- First link of a robot: joins a shoulder reducer to an elbow reducer 200 mm away.
- Datum: shoulder axis on the link's underside; the elbow is at x = −200.
- Shoulder reducer, from below: ring Ø90, end face at z = 21, twelve M3 on Ø84.
- Elbow reducer, from above: ring Ø80, end face at z = 8, twelve M3 on Ø74.
- The next link sweeps over it at z = 32, but never within 53 mm of the shoulder axis.
- The next link's own stop screw, head Ø16 and down to z = 19.5, hangs 88 mm from the elbow axis. It meets this link's flank when the next link has turned 147.6° from straight.
- An M10 stop screw points down at x = −100.
- A fixed post, Ø42 and up to z = 6.5, stands 105 mm from the shoulder axis. With the link 36.2° from it, against the stop, they must not touch.
- Loads: 49 N at x = −400 and 63 N at x = −300; 73 N m at the shoulder, 44 N m at the elbow.
- 1,500 a year, indoors.

Stiffness for little mass asks for a deep, ribbed section. A356, gravity die cast, gives it with pockets open below, drafted 2° from a parting line at half height.

The link is 30 mm high, 2 mm under the one above. Only the shoulder end, where nothing passes over, rises to 33 mm. That leaves 12 mm of metal above the reducer for its screws.

The elbow end is 88 mm wide round the Ø80 seat. Half way along, the flanks draw in to 78 mm. The post's near side is 105 × sin 36.2° − 21 = 41 mm from the centreline, so a straight 88 mm link would hit it.

The pockets leave a 6 mm top, 8 mm sides at the waist and 6 mm ribs. At the waist the weights bend the link with 49 × 0.3 + 63 × 0.2 = 27 N m, which gives 6 MPa at its lower edges. The swing torque, about 58 N m there, adds 3 MPa: about 9 MPa in all. The ribs cross at a boss for the M10 thread. The underside and both seats are milled.

CAD program (build123d, mm):

```python
"""Inner arm."""

from functools import cache
from math import atan2, cos, radians, sin, tan
from build123d import *

def circle_of(d, count, start=0.0):
    return [(d / 2 * cos(radians(start + 360 * k / count)), d / 2 * sin(radians(start + 360 * k / count))) for k in range(count)]


def shifted(spots, x, y=0):
    return [(a + x, b + y) for a, b in spots]


def slope(angle):
    return tan(radians(angle))


LINK_1 = 200
INNER_Z, OUTER_Z = 162, 194  # undersides of the two arms
PITCH = {3: 0.5, 4: 0.7, 5: 0.8, 8: 1.25, 10: 1.5}
TAP_DRILL = {3: 2.5, 4: 3.3, 5: 4.2, 8: 6.8, 10: 8.5}
CLEAR = {3: 3.4, 4: 4.5, 5: 5.5, 8: 9}
SINK_D = {3: 6, 4: 8, 5: 10}  # counterbores
THREAD_L = {3: 8, 4: 9.5, 5: 10, 10: 16}  # blind threads
POINT = 140  # of the drills
LEAD_IN = 0.5
STOCK, CAST_R, EDGE_BREAK = 1.5, 1.5, 0.4  # of castings: machining stock, least fillet, chamfer round their milled faces
COLUMN_H = 147
RING_HOLES = 12
SPLINE_HOLES = 16
SIZE_20 = dict(ring=90, spline=70, flex=51, length=30, ring_screws=circle_of(84, RING_HOLES), spline_screws=circle_of(62, SPLINE_HOLES, 180 / SPLINE_HOLES), seals=(55, 74))  # hat-type strain wave unit
SIZE_17 = dict(ring=80, spline=60, flex=43, length=26, ring_screws=circle_of(74, RING_HOLES), spline_screws=circle_of(54, SPLINE_HOLES), seals=(46, 64))
FLANGE_T = 9
FLANGE_SPIGOT = 7
FLANGE_RECESS = 3
ARM_W, ARM_H, SHOULDER_D, SHOULDER_H, SHOULDER_BLEND, ARM_DRAFT, ARM_SINK = 88, 30, 102, 33, 40, 2, 3.5
ARM_WAIST = 78  # half way along; it keeps 2 off the fixed post when the link is against its stop
ARM_SKIN, ARM_WALL, ARM_RIB, ARM_POCKET = 6, 8, 6, (-153, -52)
J1_STOP_X = -100
STOP_BOSS_D = 18
HUB_RECESS = 2
J1_MOTOR_Z = COLUMN_H - FLANGE_SPIGOT
J1_SPLINE_AT = FLANGE_SPIGOT + FLANGE_T - FLANGE_RECESS  # from the motor's face
J1_RECESS = J1_MOTOR_Z + J1_SPLINE_AT + SIZE_20["length"] - INNER_Z  # its floor, in the inner arm
J2_RECESS = OUTER_Z + HUB_RECESS - SIZE_17["length"] - INNER_Z
ELBOW_SCREWS = shifted(SIZE_17["ring_screws"], -LINK_1)
UP = (Align.CENTER, Align.CENTER, Align.MIN)
CUT = Mode.SUBTRACT
CENTRE = [(0, 0)]


def level(z):
    return Plane.XY.offset(z)


def under(z):
    """A face at height z that looks down; places on it are given as seen from above."""
    return Plane((0, 0, z), x_dir=(1, 0, 0), z_dir=(0, 0, -1))


def places(plane, spots):
    flip = -1 if plane.z_dir.Z < -0.5 else 1
    return [plane.location * Pos(x, flip * y) for x, y in spots]


def cone(d0, z0, d1, z1, spots=CENTRE, mode=Mode.ADD):
    with Locations(*[(x, y, z0) for x, y in spots]):
        Cone(d0 / 2, d1 / 2, z1 - z0, align=UP, mode=mode)


def outline(plane, corners):
    """A polygon on the plane; a third number rounds that corner."""
    area = sum(a[0] * b[1] - a[1] * b[0] for a, b in zip(corners, [*corners[1:], corners[0]]))
    with BuildSketch() as sketch:
        Polygon(*[c[:2] for c in corners[:: 1 if area > 0 else -1]], align=None)
        for x, y, r in (c for c in corners if len(c) > 2):
            fillet(sketch.vertices().sort_by_distance((x, y, 0))[0], r)
    return plane * sketch.face()


def turned(corners, mode=Mode.ADD):
    """A half section (diameter, z), turned about z."""
    revolve(outline(Plane.XZ, [(d / 2, z) for d, z in corners]), Axis.Z, mode=mode)


def sunk(plane, spots, steps):
    """Holes into the face, each of the steps (diameter, depth)."""
    with BuildPart(mode=Mode.PRIVATE) as tool:
        turned([(0, 0), *[(d, -depth) for d, depth in steps], *([(0, -steps[-1][1])] if steps[-1][0] else [])])
    with Locations(*places(plane, spots)):
        add(tool.part, mode=CUT)


def seat(plane, spots, d, depth):
    """A bore with its lead-in."""
    sunk(plane, spots, [(d + 2 * LEAD_IN, 0), (d, LEAD_IN), (d, depth)])


def counterbored(plane, spots, m, sink, depth, broken=False):
    mouth = [(SINK_D[m] + 2 * EDGE_BREAK, 0), (SINK_D[m], EDGE_BREAK)] if broken else [(SINK_D[m], 0)]
    sunk(plane, spots, [*mouth, (SINK_D[m], sink), (CLEAR[m], sink), (CLEAR[m], depth)])


def drill_depth(m, depth):
    return depth + 2 * PITCH[m]


def drill_tip(d):
    return d / 2 / slope(POINT / 2)


def tapped(plane, spots, m, depth):
    """Blind threads, with the tap drill's hole beyond them."""
    core, deep = TAP_DRILL[m], drill_depth(m, depth)
    sunk(plane, spots, [(m, 0), (m, depth), (core, depth), (core, deep), (0, deep + drill_tip(core))])


def edges_at(part, z):
    return [e for e in part.edges() if abs(e.bounding_box().min.Z - z) < 1e-3 and abs(e.bounding_box().max.Z - z) < 1e-3]


def underside(part):
    return part.faces().filter_by(Plane.XY).sort_by(Axis.Z)[0]


def rims(face):
    """The edges of the face's outline and of its pockets, without its round holes."""
    return [edge for wire in face.wires() if len(wire.edges()) > 2 for edge in wire.edges()]


def inner_arm_plan(z):
    """Round about the elbow axis, with hollow flanks that blend into the shoulder."""
    sag = (ARM_W - ARM_WAIST) / 2
    turn = 2 * atan2(sag, LINK_1 / 2)
    x, y = ARM_W / 2 * sin(turn), ARM_W / 2 * cos(turn)
    with BuildSketch(level(z)) as sketch:
        with BuildLine():
            ThreePointArc((-x, y), (-LINK_1 / 2, ARM_WAIST / 2), (x - LINK_1, y))
            ThreePointArc((x - LINK_1, y), (-LINK_1 - ARM_W / 2, 0), (x - LINK_1, -y))
            ThreePointArc((x - LINK_1, -y), (-LINK_1 / 2, -ARM_WAIST / 2), (-x, -y))
            Line((-x, -y), (-x, y))
        make_face()
        Circle(SHOULDER_D / 2 - 0.2)
        fillet(sketch.vertices().filter_by_position(Axis.X, -SHOULDER_D / 2, 0), SHOULDER_BLEND)
    return sketch.sketch


@cache
def inner_arm_skin():
    """The inner arm's outside as cast: drafted both ways from half height."""
    mid, lean = ARM_H / 2, 2 * slope(ARM_DRAFT)
    with BuildPart() as arm:
        parting = inner_arm_plan(mid)
        extrude(parting, amount=mid, dir=(0, 0, 1), taper=ARM_DRAFT)
        extrude(-parting.face(), amount=mid + STOCK, dir=(0, 0, -1), taper=ARM_DRAFT)
        fillet(edges_at(arm, ARM_H), 1)
        turned([(0, -STOCK), (SHOULDER_D - lean * (mid + STOCK), -STOCK), (SHOULDER_D, mid), (SHOULDER_D - lean * (SHOULDER_H - mid), SHOULDER_H), (0, SHOULDER_H)])
        fillet(edges_at(arm, SHOULDER_H), 1)
        fillet([e for e in edges_at(arm, ARM_H) if e.geom_type == GeomType.CIRCLE and ARM_W / 2 < e.radius < SHOULDER_D / 2], CAST_R)
    return arm.part


@cache
def inner_arm_rooms():
    """What the die hollows from below (shoulder recess, four ribbed pockets) and from above (elbow recess)."""
    deep, half = ARM_H - ARM_SKIN, ARM_WAIST / 2 - ARM_WALL
    with BuildSketch(level(-STOCK)) as pockets:
        with Locations((sum(ARM_POCKET) / 2, 0)):
            Rectangle(ARM_POCKET[1] - ARM_POCKET[0], 2 * half)
        with Locations((J1_STOP_X, 0)):
            Rectangle(2 * LINK_1, ARM_RIB, mode=CUT)
            Rectangle(ARM_RIB, 2 * ARM_W, mode=CUT)
            Circle(STOP_BOSS_D / 2, mode=CUT)
        fillet(pockets.vertices(), 4)
    with BuildPart() as below:
        extrude(pockets.sketch, amount=deep + STOCK, dir=(0, 0, 1), taper=ARM_DRAFT)
        cone(SIZE_20["ring"] - 2 * STOCK, -STOCK, SIZE_20["ring"] - 2 * STOCK - 2, J1_RECESS - STOCK)
        fillet(edges_at(below, deep) + edges_at(below, J1_RECESS - STOCK), 2)
        cone(SIZE_20["spline"] - 6, J1_RECESS - STOCK, SIZE_20["spline"] - 10, SHOULDER_H - ARM_SKIN)
        fillet(edges_at(below, SHOULDER_H - ARM_SKIN), 2)
    with BuildPart() as above:
        cone(SIZE_17["ring"] - 2 * STOCK - 2, J2_RECESS + STOCK, SIZE_17["ring"] - 2 * STOCK, ARM_H)
        fillet(edges_at(above, J2_RECESS + STOCK), 2)
        cone(SIZE_17["spline"] - 10, ARM_SKIN, SIZE_17["spline"] - 6, J2_RECESS + STOCK)
        fillet(edges_at(above, ARM_SKIN), CAST_R)
    return below.part, above.part.moved(Pos(-LINK_1, 0))


@cache
def faced_inner_arm():
    """The casting with its underside milled."""
    with BuildPart() as arm:
        add(inner_arm_skin())
        add(inner_arm_rooms(), mode=CUT)
        split(bisect_by=level(0))
    return arm.part


elbow = (-LINK_1, 0)
with BuildPart() as arm:
    add(faced_inner_arm())
    chamfer(rims(underside(arm)), EDGE_BREAK)
    seat(under(0), CENTRE, SIZE_20["ring"], J1_RECESS)
    seat(level(ARM_H), [elbow], SIZE_17["ring"], ARM_H - J2_RECESS)
    counterbored(level(SHOULDER_H), SIZE_20["ring_screws"], 3, ARM_SINK, SHOULDER_H - J1_RECESS, broken=True)
    counterbored(under(0), ELBOW_SCREWS, 3, ARM_SINK, J2_RECESS, broken=True)
    tapped(under(0), [(J1_STOP_X, 0)], 10, THREAD_L[10])

result = arm.part
```
